Datum: shoulder axis; x forward, y left, z up, in mm.

This arm of a 500 kg palletizing robot swings 90° forward and 45° back. 2° past either end a lug on its right side meets a buffer on the turret at y = −200, 234 from the axis at the forward end and 252 at the backward one. At z = 1250 a hub 196 wide turns on an 80 × 125 × 34 bearing each side; bearing caps seat at y = ±183, four M6 on 148. On the right a reducer drives the arm: output face y = −183, pilot 315, eighteen M16 on 220, 17.5 kN m peak. Inboard of it sits a journal: 80 seat, 160 × 20 flange, twelve M10 on 130. On the left a 320 × 28 bearing enters at y = 212. Between them a crank turns on the same axis and leaves rearward, driven by a second such reducer with its output face at y = 212. The crank's drive link rises behind the arm at y = −95, and meets buffers on the arm's rear wall just past 20° and 170° between this arm and the upper one. A balancer pulls 33 kN on a 30 pin at x = −210, y = 152, adding 6.5 kN m. The turret leaves y −241 to +226. The right elbow bearing takes 120 kN, and swivelling twists the fork. An 18 mm cable bundle climbs inside and needs hand access. Dusty; 100 a year.

The arm has to be a drive flange, a bearing ring, a crank housing and a fork at once, which suits a cored sand casting in ductile iron at 100 a year. Between foot and fork it is a closed box, because swivelling twists it; the walls are 15 to 18 thick at mid-height. Bending is mild: 24 kN m at the foot leaves about 16 at the lower hatch, roughly 25 MPa.

The foot is open to the rear and below for the crank. Its right wall takes the reducer's 315 pilot, with a stepped pocket behind for the journal, so both share one axis. The left wall is the bearing ring, with a boss for the balancer pin.

The fork is 206 wide, 5 clear of the hub on each side, with cheeks 80 thick at the bearings, thinning to about 60 at the rear root and 40 at the front one. Its roots have a radius of 40, since every swivel works these corners to and fro. Two hatches in the rear wall face cast bosses for the cable clips.

The foot has no thread for lifting gear. An M6 in its left rim would be too small: the finished arm weighs about 210 kg, and even an M8 eye bolt may carry only 140. Lift the arm by a soft sling through both elbow bores, with sleeves where it bends over their edges; it then hangs foot down. The fitter's list needs no M6 screw to plug the rim.

The model, in build123d:

```python
"""Lower arm."""

import math
from functools import cache
from build123d import *

SHOULDER = (270, 880)  # where the shoulder axis lies in the robot, from the middle of its base's underside; the arm's own origin is on that axis
LOWER_ARM = 1250
BALANCER_CRANK = 210
DRAFT = 1  # degrees, on all castings
PITCH = {3: 0.5, 4: 0.7, 5: 0.8, 6: 1, 8: 1.25, 10: 1.5, 12: 1.75, 16: 2, 20: 2.5, 24: 3, 30: 3.5}
TAP_DRILL = {3: 2.5, 4: 3.3, 5: 4.2, 6: 5, 8: 6.8, 10: 8.5, 12: 10.2, 16: 14, 20: 17.5, 24: 21}
TIGHT = 0.02
GAUGE = 12  # each axis is at its zero when the fitter's gauge pin enters a reamed hole on either side of the joint.


def top(x, y, z):
    return Location((x, y, z))


def left(x, y, z):
    return Location((x, y, z), (-90, 0, 0))


def right(x, y, z):
    return Location((x, y, z), (90, 0, 0))


def front(x, y, z):
    return Plane((x, y, z), x_dir=(0, 1, 0), z_dir=(1, 0, 0)).location


def rear(x, y, z):
    return Plane((x, y, z), x_dir=(0, -1, 0), z_dir=(-1, 0, 0)).location


def on_pin(pin, y):
    """The point at y on a pivot that is given as (x, z)."""
    return pin[0], y, pin[1]


def polar(radius, angle):
    return radius * math.cos(math.radians(angle)), radius * math.sin(math.radians(angle))


def ring(place, circle, angles, start=0):
    """Places on a bolt circle: so many at even steps, or at the angles listed."""
    angles = [360 * k / angles for k in range(angles)] if isinstance(angles, int) else angles
    return [place * Pos(*polar(circle / 2, start + a)) for a in angles]


def grid(place, xs, ys):
    return [place * Pos(x, y) for x in xs for y in ys]


def both(value):
    return -value, value


def rounded(width, height, radius):
    return [(x * width / 2, y * height / 2, radius) for x, y in ((-1, -1), (1, -1), (1, 1), (-1, 1))]


def turned(profile):
    """A body of revolution about z from (diameter, z) corners; a third number breaks that corner."""
    points = []
    for k, corner in enumerate(profile):
        here = Vector(corner[0] / 2, corner[1])
        beside = [Vector(c[0] / 2, c[1]) for c in (profile[k - 1], profile[(k + 1) % len(profile)])]
        points += [here + (b - here).normalized() * corner[2] for b in beside] if len(corner) > 2 else [here]
    with BuildPart() as body:
        with BuildSketch(Plane.XZ):
            Polygon(*[(p.X, p.Y) for p in points], align=None)
        revolve(axis=Axis.Z)
    return body.part


HOLE_TABLE = []  # as on a drawing: every hole that has been cut, for the machinist


def bore(places, *steps, lead=0, above=0, thread=0, fit=0, fine=0):
    """Cuts a stepped hole at each place: (diameter, depth) from the face inward, with a lead-in chamfer at its mouth.
    Thread and fit name the diameter that is tapped, or held to H7; fine is the pitch of a fine thread."""
    places = places if isinstance(places, list) else [places]
    HOLE_TABLE.append(dict(places=places, steps=steps, lead=lead, above=above, thread=thread, fit=fit, fine=fine))
    mouth = steps[0][0] + 2 * lead
    profile = [(0, above), (mouth, above)] + ([(mouth, 0)] if above and lead else []) + ([(steps[0][0], -lead)] if lead else [])
    for (d, depth), (then, _) in zip(steps, (*steps[1:], (0, 0))):
        profile += [(d, -depth), (then, -depth)]
    tool = turned(list(dict.fromkeys(profile)))
    with Locations(*places):
        add(tool, mode=Mode.SUBTRACT)


def tap(places, size, depth):
    """Blind threads, drilled three pitches deeper."""
    bore(places, (size, depth), (TAP_DRILL[size], depth + 3 * PITCH[size]), thread=size)


def tap_through(places, size, wall):
    bore(places, (size, wall), thread=size)


def ream_through(places, size, wall):
    """Reamed as deep as they are drilled."""
    bore(places, (size, wall), fit=size)


def contour(corners):
    """A closed line through (x, y) or (x, y, radius) corners."""
    runs = []
    for k, corner in enumerate(corners):
        here, radius = Vector(*corner[:2]), corner[2] if len(corner) > 2 else 0
        back, on = [(Vector(*c[:2]) - here).normalized() for c in (corners[k - 1], corners[(k + 1) % len(corners)])]
        half = math.radians(back.get_angle(on)) / 2
        reach, sag = radius / math.tan(half), radius / math.sin(half) - radius
        runs.append([here + back * reach, here + (back + on).normalized() * sag, here + on * reach] if radius else [here])
    edges = []
    for run, following in zip(runs, runs[1:] + runs[:1]):
        edges += [Edge.make_three_point_arc(*run)] if len(run) == 3 else []
        edges += [Edge.make_line(run[-1], following[0])] if (run[-1] - following[0]).length > 1e-4 else []
    return Wire(edges)


def belt(circles):
    """A closed line that runs anticlockwise round (x, y, radius) circles, and outside those with a negative radius."""
    spans = []
    for (x0, y0, r0), (x1, y1, r1) in zip(circles, circles[1:] + circles[:1]):
        normal = math.atan2(y1 - y0, x1 - x0) - math.acos((r0 - r1) / math.hypot(x1 - x0, y1 - y0))
        spans.append(normal)
    edges, ends = [], []
    for k, (x, y, r) in enumerate(circles):
        sweep = (spans[k] - spans[k - 1]) % math.tau - (math.tau if r < 0 else 0)
        ends.append([Vector(x + r * math.cos(a), y + r * math.sin(a)) for a in (spans[k - 1], spans[k - 1] + sweep / 2, spans[k])])
    for arc, following in zip(ends, ends[1:] + ends[:1]):
        edges += [Edge.make_three_point_arc(*arc), Edge.make_line(arc[2], following[0])]
    return Wire(edges)


def plate(corners, thickness, plane=Plane.XY):
    with BuildPart() as body:
        extrude(plane * Face(contour(corners)), thickness, dir=plane.z_dir)
    return body.part


def slab(circles, z0, z1, parting, edge=0):
    """A cast wall or boss from z0 to z1: a belt or one circle, with draft away from the parting and rounded edges."""
    widest = min(max(parting, z0), z1)
    outlines = []
    for z in sorted({z0, widest, z1}):
        less = [(x, y, r - abs(z - widest) * math.tan(math.radians(DRAFT))) for x, y, r in circles]
        outlines.append(Pos(0, 0, z) * (belt(less) if len(less) > 1 else Pos(*less[0][:2]) * Wire.make_circle(less[0][2])))
    with BuildPart() as body:
        add(Solid.make_loft(outlines, ruled=True))
        for end, radius in zip((0, -1), edge if isinstance(edge, tuple) else (edge, edge)):
            if radius:
                fillet(body.faces().sort_by(Axis.Z)[end].edges(), radius)
    return body.part


def side_slab(circles, y0, y1, parting, edge=0):
    """The same seen from the side: circles are (x, z, radius), and the pattern is drawn along y."""
    return Plane.XZ * slab(circles, -y1, -y0, -parting, edge[::-1] if isinstance(edge, tuple) else edge)


def faired(rows, count):
    """So many rows at even steps, on curves that pass through the given ones without overshoot."""
    rates = [[(v - u) / (b[0] - a[0]) for u, v in zip(a, b)] for a, b in zip(rows, rows[1:])]
    slopes = [rates[0], *([2 * p * q / (p + q) if p * q > 0 else 0 for p, q in zip(a, b)] for a, b in zip(rates, rates[1:])), rates[-1]]
    out = []
    for i in range(count):
        s = rows[0][0] + i * (rows[-1][0] - rows[0][0]) / (count - 1)
        k = max(j for j in range(len(rows) - 1) if rows[j][0] <= s)
        h = rows[k + 1][0] - rows[k][0]
        t = (s - rows[k][0]) / h
        out.append([(1 + 2 * t) * (1 - t) ** 2 * a + t * (1 - t) ** 2 * h * p + t * t * (3 - 2 * t) * b + t * t * (t - 1) * h * q
                    for a, b, p, q in zip(rows[k], rows[k + 1], slopes[k], slopes[k + 1])])
    return out


def limb(rows, along, parting=None, count=0):
    """A flowing box section along "x" or "z" through rows (station, low, high, y0, y1, corner radius).
    Low and high are z for a limb along x, and x for one along z. These two faces have draft from the parting."""
    sections = []
    for s, low, high, y0, y1, r in faired(rows, count) if count else rows:
        d0, d1 = [0 if parting is None else abs(y - parting) * math.tan(math.radians(DRAFT)) for y in (y0, y1)]
        split = parting is not None and y0 < parting < y1
        corners = [(low + d0, y0, r), (high - d0, y0, r), *[(high, parting)] * split, (high - d1, y1, r), (low + d1, y1, r), *[(low, parting)] * split]
        plane = Plane.XY.offset(s) if along == "z" else Plane((s, 0, 0), x_dir=(0, 0, 1), z_dir=(-1, 0, 0))
        sections.append(plane * contour(corners))
    return Solid.make_loft(sections, ruled=not count)


def three_groups(offsets):
    return [120 * k + a for k in range(3) for a in offsets]


GROOVE = (4.4, 2.7)
OUTLET_ANGLE = 16  # of the grease way that passes between two groups of a shoulder reducer's screws
SHOULDER_REDUCER = dict(carrier=315, length=113, bore=41, case=[(353, 20, 90), (395, 90, 125)], case_circle=374, case_screws=32,
                        circle=220, angles=three_groups([OUTLET_ANGLE + 22.5 + 15 * k for k in range(6)]), screw=16, grip=98, crank=62, register=6,
                        o_rings=[(243, GROOVE[1] / 2), (330, 131 - GROOVE[1] / 2)], dowel=(16, Pos(*polar(105, OUTLET_ANGLE + 240))))
CRANK_BEARING = (260, 320, 28)
JOURNAL_SEAT = 80
FORK_GAP = 5
END_FLOAT = 1
ELBOW_PIVOT = dict(shaft=80, bore=125, width=34, cheek=80, spacer=95, cap=166, circle=148, spigot=27, eye=81)  # 120 kN of 228 on the right bearing
CASING_HUB = 196


def tight_seat(bearing, deeper=0):
    """Diameter and depth for a bearing's outer ring, N7."""
    return bearing[1] - TIGHT, bearing[2] + deeper


def cap_screws(face, pivot):
    return ring(face, pivot["circle"], 4, 45)


def fork_faces(pin, y, between, pivot):
    reach = between / 2 + FORK_GAP + pivot["cheek"]
    return [left(*on_pin(pin, y + reach)), right(*on_pin(pin, y - reach))]


def fork_seats(faces, pivot):
    bore(faces, (pivot["bore"], pivot["cheek"] + 1), lead=1)
    tap([p for face in faces for p in cap_screws(face, pivot)], 6, 12)


def grease_port(place, size, wall):
    bore(place, (size, 10 if size < 10 else 16), (TAP_DRILL[size], wall), thread=size)


RIGHT_OUTPUT, LEFT_OUTPUT = right(*on_pin(SHOULDER, -183)), left(*on_pin(SHOULDER, 212))  # output faces of the shoulder reducers
RIM_CIRCLE = 468
LOWER_ROWS = [(20, -36, 190, -158, 207, 20), (190, -36, 154, -158, 205, 20), (330, -36, 139, -155, 168, 20), (470, -36, 137, -150, 150, 20),
              (620, -36, 137, -137, 137, 20), (880, -36, 137, -137, 137, 20), (1010, -36, 137, -151, 151, 20), (1120, -40, 116, -167, 167, 20), (1245, -62, 78, -178, 178, 20)]
LOWER_ROOM = [(60, -19, 150, -132, 150, 12), (190, -19, 134, -132, 150, 12), (330, -19, 122, -132, 148, 12), (470, -19, 120, -130, 132, 12), (620, -19, 120, -120, 120, 12),
              (730, -19, 118, -120, 120, 12), (900, -19, 92, -116, 116, 12), (1060, -19, 80, -112, 112, 12)]
ELBOW = (0, LOWER_ARM)
FORK_ROOTS, FORK_ROUND = (1085, 950), 40  # where the rear and the front wall end; every swivel twists the fork's cheeks to and fro on these corners
ELBOW_FACES = fork_faces(ELBOW, 0, CASING_HUB, ELBOW_PIVOT)
ARM_OUTPUT, ARM_RING = right(0, RIGHT_OUTPUT.position.Y, 0), left(0, LEFT_OUTPUT.position.Y, 0)
FOOT_RADIUS, FOOT_ROOM = 195, (-133, 177)
BALANCER_PIN = left(-BALANCER_CRANK, ARM_RING.position.Y, 0)
PIN_LOCK = rear(-BALANCER_CRANK - 44, 188, 0)
ARM_HATCHES = [rear(-42, 0, z) for z in (420, 790)]
HATCH = (150, 130)  # covers over the harness's clips, which stand on bosses of the wall across from them.
ARM_CLIPS = [face * Pos(0, 0, -depth) * Rot(0, 0, -90) for face, depth in zip(ARM_HATCHES, (100, 85))]
ARM_STOPS = [rear(-41, -104, LOWER_ARM / 2 + z) for z in both(181)]  # the drive link's eyes meet their buffers just past 20 and 170 degrees between the arms.
ELBOW_GREASE = top(0, 119, LOWER_ARM + 86)
CRANK_GAUGE = -171
FOOT_OUTLET = Rot(0, -OUTLET_ANGLE, 0) * front(207.8, -172, 0)  # old grease leaves the reducer through its carrier, and round the journal's flange
JOURNAL_POCKET = (170, 23)
JOURNAL_SCREWS = ring(top(0, 0, -JOURNAL_POCKET[1]), 130, 12)


def hatch_screws(face):
    return grid(face, both(HATCH[0] / 2 - 14), both(HATCH[1] / 2 - 14))


def hatch_pad(face):
    return face * plate(rounded(HATCH[0] + 4, HATCH[1] + 4, 22), 16, Plane.XY.offset(-16))


def hatch_way(face):
    return face * plate(rounded(HATCH[0] - 44, HATCH[1] - 44, 20), 80, Plane.XY.offset(-40))


def clip_boss(seat, length):
    return seat * turned([(0, -length), (32, -length), (22, 0, 1), (0, 0)])


@cache
def lower_arm_skin():
    with BuildPart() as skin:
        add(limb(LOWER_ROWS, "z", 0, 22))
        add(side_slab([(0, 0, FOOT_RADIUS)], -165, ARM_RING.position.Y, 0, (0, 5)))
        add(side_slab([(0, 0, 208)], -238, -160, 0, 5))
        add(side_slab([(0, 170, 20), (75, 150, 20), (100, 270, 25), (72, 315, 25), (22, 315, 25), (-4, 280, 25)], -234, -150, 0, 6))  # stop lug
        add(side_slab([(42, 228, 24), (47, 285, 44)], -250, -166, -250, (0, 10)), mode=Mode.SUBTRACT)
        add(side_slab([(-BALANCER_CRANK, 0, 44), (-130, -90, 20), (-130, 90, 20)], FOOT_ROOM[1] - 13, ARM_RING.position.Y, 0))
        add(side_slab([(*ELBOW, 88)], ELBOW_FACES[1].position.Y, ELBOW_FACES[0].position.Y, 0))
        for face in ARM_HATCHES:
            add(hatch_pad(face))
        for face in ARM_STOPS:
            add(face * plate(rounded(56, 56, 8), 18, Plane.XY.offset(-18)))
    return skin.part


@cache
def lower_arm_room():
    gap = CASING_HUB / 2 + FORK_GAP
    with BuildPart() as room:
        add(limb(LOWER_ROOM, "z", None, 14))
        add(left(0, FOOT_ROOM[0], 0) * Solid.make_cylinder(150, 390))
        add(plate([(-260, -260), (260, -260), (260, -90), (120, -40), (-40, -40), (-40, 260), (-260, 260)], FOOT_ROOM[1] - FOOT_ROOM[0], Plane.XZ.offset(-FOOT_ROOM[1])))
        add(plate([(-110, -100), (110, -100), (110, -70), (50, -60, 50), (50, 135, 30), (-50, 135, 30), (-50, -60, 50), (-110, -70)], 160, Plane.YZ.offset(90)))
        rear_slot, front_slot = [plate([(-gap, z, FORK_ROUND), (gap, z, FORK_ROUND), (gap, 1400), (-gap, 1400)], 340, Plane.YZ.offset(-140)) for z in FORK_ROOTS]
        add(rear_slot)
        add(front_slot & plate([(-10, -gap, 25), (200, -gap), (200, gap), (-10, gap, 25)], 500, Plane.XY.offset(900)))
        add(limb([(720, 139, 200, -88, 88, 14), (990, 100, 200, -102, 102, 14)], "z"))  # scoop for the folded upper arm
        add(plate([(-130, 100), (-60, 100), (-60, 262, 12), (-130, 262, 12)], 40, Plane.YZ.offset(-52)))  # notch for the raised crank
        for face in ARM_HATCHES:
            add(hatch_way(face))
        add(right(0, -189, 0) * Solid.make_cylinder(SHOULDER_REDUCER["case"][0][0] / 2 + 6, 90))
        add(BALANCER_PIN * Pos(0, 0, -47) * Solid.make_cylinder(24, 20), mode=Mode.SUBTRACT)
        for seat in ARM_CLIPS:
            add(clip_boss(seat, 76), mode=Mode.SUBTRACT)
    return room.part


@cache
def make_lower_arm():
    with BuildPart() as arm:
        add(lower_arm_skin())
        add(lower_arm_room(), mode=Mode.SUBTRACT)
        bore(ARM_OUTPUT * Pos(0, 0, 6), (SHOULDER_REDUCER["carrier"], 6), (JOURNAL_POCKET[0], JOURNAL_POCKET[1] + 6), (JOURNAL_SEAT, 60), lead=1, fit=JOURNAL_SEAT)
        tap([ARM_OUTPUT * p for p in JOURNAL_SCREWS], 10, 17)
        grease_port(FOOT_OUTLET, 12, 124)
        tap(ring(ARM_OUTPUT, SHOULDER_REDUCER["circle"], SHOULDER_REDUCER["angles"]), 16, 36)
        ream_through(ARM_OUTPUT * SHOULDER_REDUCER["dowel"][1], SHOULDER_REDUCER["dowel"][0], 22)
        ream_through(right(0, -234, RIM_CIRCLE / 2), GAUGE, 20)
        ream_through(right(CRANK_GAUGE, -189, 0), GAUGE, 56)
        bore(ARM_RING, tight_seat(CRANK_BEARING, END_FLOAT), lead=1)
        tap_through(PIN_LOCK, 10, 31)
        bore(BALANCER_PIN, (30, 48), lead=1, fit=30)
        fork_seats(ELBOW_FACES, ELBOW_PIVOT)  # a sling through both bores lifts the arm
        grease_port(ELBOW_GREASE, 6, 25)
        tap(ARM_STOPS, 8, 14)
        tap(ARM_CLIPS, 6, 14)
        tap([p for face in ARM_HATCHES for p in hatch_screws(face)], 6, 12)
    return arm.part


result = make_lower_arm()
```
